- Upright wall behind a heated jacket; it steadies the jacket and carries the electrical parts.
- Datum: front face, middle of the bottom edge; (x, z) in mm.
- Stands on the cabinet floor, under a lid at z 847. Floor screws, 4.2 mm tapping, at x 0 and ±160, 12.5 behind the face.
- Jacket: M6 studs at (±120, 273) and (±120, 673), 50 N each.
- Passing through: sensor stem 25 mm at (30, 718); 6 mm tubes at (150, 718) and (-90, 718); 6 mm stems at (0, 608) and (-90, 784); cable grommet 18 mm at (110, 28).
- Screws, 3.5 mm tapping, sideways: ±28, ±13 and ±15 at the three stems in that order; ±30 at (-185, 588); ±47 at (-190, 258). Upright: ±27 at (-190, 438).
- Circuit board: M3 posts, 120 x 80 about (90, 418).
- Fan: 56 mm bore at (0, 46), screws 50 x 50.
- Earth studs M4: (-150, 108), (-130, 183), (-70, 38).
- Cable clamp screw: right edge, z 81, 13.5 behind the face.
- Room 610 wide, but 552 at the floor, between the side panels' bottom flanges. The heater's live 230 V ends, 9 mm thick, pass beside the wall at (±291, 678). Dry, warm. 1,500 yearly.

The part is a mounting wall with many holes and light loads, which suits laser-cut and bent sheet. Galvanised steel needs no paint in a dry bay, and its bare zinc gives the earth studs good contact.

I use 1.5 mm sheet, 550 mm wide and 847 mm high. This width leaves 1 mm on each side at the floor, and 11.5 mm to the heater's live ends. A 22 mm flange on all four edges, turned to the rear, stiffens it. The bottom flange takes the floor screws in 3.2 mm pilots, and the right one takes the cable clamp.

Each jacket stud brings 50 N to a 7 mm hole. On the 6 mm stud that is 50 / (6 x 1.5) = 5.6 MPa of bearing pressure.

The holes for stems and tubes are larger than what passes: 27 mm for 25, 8 mm for the 6 mm stems and 12 mm for the tubes. The jacket in front grows when hot, and nothing should bind. Unit screws cut their own thread in 2.7 mm pilots.

The part in FreeCAD (millimetres):

```python
"""Chassis. The origin is the cabinet's, with y to the back: the brief's datum lies at (0, 559, 22)."""

import FreeCAD as App
import Part
from FreeCAD import Vector
import math

FLOOR = 20
TOP = 870
SHEET = 1
STOUT = 1.5
FRAME_T = 2
PILOT, SMALL_PILOT, CLINCH = 3.2, 2.7, {3: 4.2, 4: 5.4, 5: 6.4, 8: 10.5}
ROOM_DEEP = 505
ROOM_Z = 495
ROOM_BACK = FRAME_T + ROOM_DEEP
AIR_GAP = 20
SPACER_L = 30
JACKET_BACK = ROOM_BACK + AIR_GAP + 2 * SHEET
CHASSIS_W, CHASSIS_Y = 550, JACKET_BACK + SPACER_L + STOUT
FAN_BORE = 56
SENSOR_AT, NOZZLE_AT, BREATHER_AT, PROBE_AT, FAN_AT = (30, 740), (150, 740), (-90, 740), (0, 630), (0, 68)
CUTOUT_AT, GUARD_AT, RELAY_AT, SUPPLY_AT, PCB_AT = (-90, 806), (-185, 610), (-190, 460), (-190, 280), (90, 440)
EARTHS = [(-150, 130), (-130, 205), (-70, 60)]
PCB_L = 130
PCB_W = 90
PCB_INSET = 5
SWITCH_LEAD_AT = (110, 50)
CLAMP_WALL = 1.5
CLAMP_EAR = 17
CLAMP_Z = 120


def rear(x, y, z):
    """A place whose z points to the back."""
    return App.Placement(Vector(x, y, z), App.Rotation(Vector(1, 0, 0), -90))


def behind(at, y, dx=0, dz=0):
    return rear(at[0] + dx, y, at[1] + dz)


def corners(dx, dy):
    return [(i * dx / 2, j * dy / 2) for i in (-1, 1) for j in (-1, 1)]


def drill(shape, places, d, depth=10):
    tool = Part.makeCylinder(d / 2, depth, Vector(0, 0, -depth / 2))
    return shape.cut([tool.transformed(place.toMatrix()) for place in places])


def folded(reach, height, t, width):
    """Flange folded up from a panel edge at x = reach, with an inside radius of one thickness."""
    def at(x, z):
        return Vector(reach + x, -width / 2, z)

    c = math.sqrt(0.5)
    profile = Part.Wire([
        Part.Arc(at(0, 0), at(2 * t * c, 2 * t * (1 - c)), at(2 * t, 2 * t)).toShape(),
        Part.LineSegment(at(2 * t, 2 * t), at(2 * t, height)).toShape(),
        Part.LineSegment(at(2 * t, height), at(t, height)).toShape(),
        Part.LineSegment(at(t, height), at(t, 2 * t)).toShape(),
        Part.Arc(at(t, 2 * t), at(t * c, 2 * t - t * c), at(0, t)).toShape(),
        Part.LineSegment(at(0, t), at(0, 0)).toShape(),
    ])
    return Part.Face(profile).extrude(Vector(0, width, 0))


def tray(length, width, t, height):
    """A panel on z = 0 with a flange on each side."""
    x, y = length / 2 - 2 * t, width / 2 - 2 * t
    panel = Part.makeBox(2 * x, 2 * y, t, Vector(-x, -y, 0))
    flanges = []
    for i, (reach, side) in enumerate([(x, y), (y, x)] * 2):
        flange = folded(reach, height, t, 2 * side)
        flanges.append(flange.rotated(Vector(0, 0, 0), Vector(0, 0, 1), 90 * i))
    return panel.multiFuse(flanges).removeSplitter()


DECK = FLOOR + FRAME_T
CHASSIS_SCREWS = [App.Placement(Vector(x, CHASSIS_Y + 11, FLOOR), App.Rotation(Vector(1, 0, 0), 180)) for x in (-160, 0, 160)]
SPACER_AT = corners(240, 400)
JACKET_STUDS = [rear(x, JACKET_BACK, ROOM_Z + z) for x, z in SPACER_AT]
UNIT_EARS = ((SUPPLY_AT, 47, 0), (RELAY_AT, 0, 27), (CUTOUT_AT, 15, 0), (SENSOR_AT, 28, 0), (GUARD_AT, 30, 0), (PROBE_AT, 13, 0))
UNIT_SCREWS = [behind(at, CHASSIS_Y + SHEET, i * dx, i * dz) for at, dx, dz in UNIT_EARS for i in (-1, 1)]
CLAMP_SCREW = App.Placement(Vector(CHASSIS_W / 2 + CLAMP_WALL, CHASSIS_Y + 12, CLAMP_Z - CLAMP_EAR), App.Rotation(Vector(0, 1, 0), 90))
FAN_SCREWS = [behind(FAN_AT, CHASSIS_Y + 15, *at) for at in corners(50, 50)]
PCB_HOLES = corners(PCB_L - 2 * PCB_INSET, PCB_W - 2 * PCB_INSET)
PCB_POSTS = [behind(PCB_AT, CHASSIS_Y - STOUT, *at) for at in PCB_HOLES]

high = TOP - SHEET - DECK
part = tray(CHASSIS_W, high, STOUT, 22).transformed(rear(0, CHASSIS_Y - STOUT, DECK + high / 2).toMatrix())
part = drill(part, CHASSIS_SCREWS, PILOT)
part = drill(part, JACKET_STUDS, 7, 80)
part = drill(part, [*UNIT_SCREWS, *FAN_SCREWS, CLAMP_SCREW], SMALL_PILOT, 40)
part = drill(part, PCB_POSTS, CLINCH[3])
for at, d in ((SENSOR_AT, 27), (NOZZLE_AT, 12), (BREATHER_AT, 12), (PROBE_AT, 8), (CUTOUT_AT, 8), (FAN_AT, FAN_BORE), (SWITCH_LEAD_AT, 18), *[(at, 4) for at in EARTHS]):
    part = drill(part, [behind(at, CHASSIS_Y)], d)

result = part
Part.show(result)
```
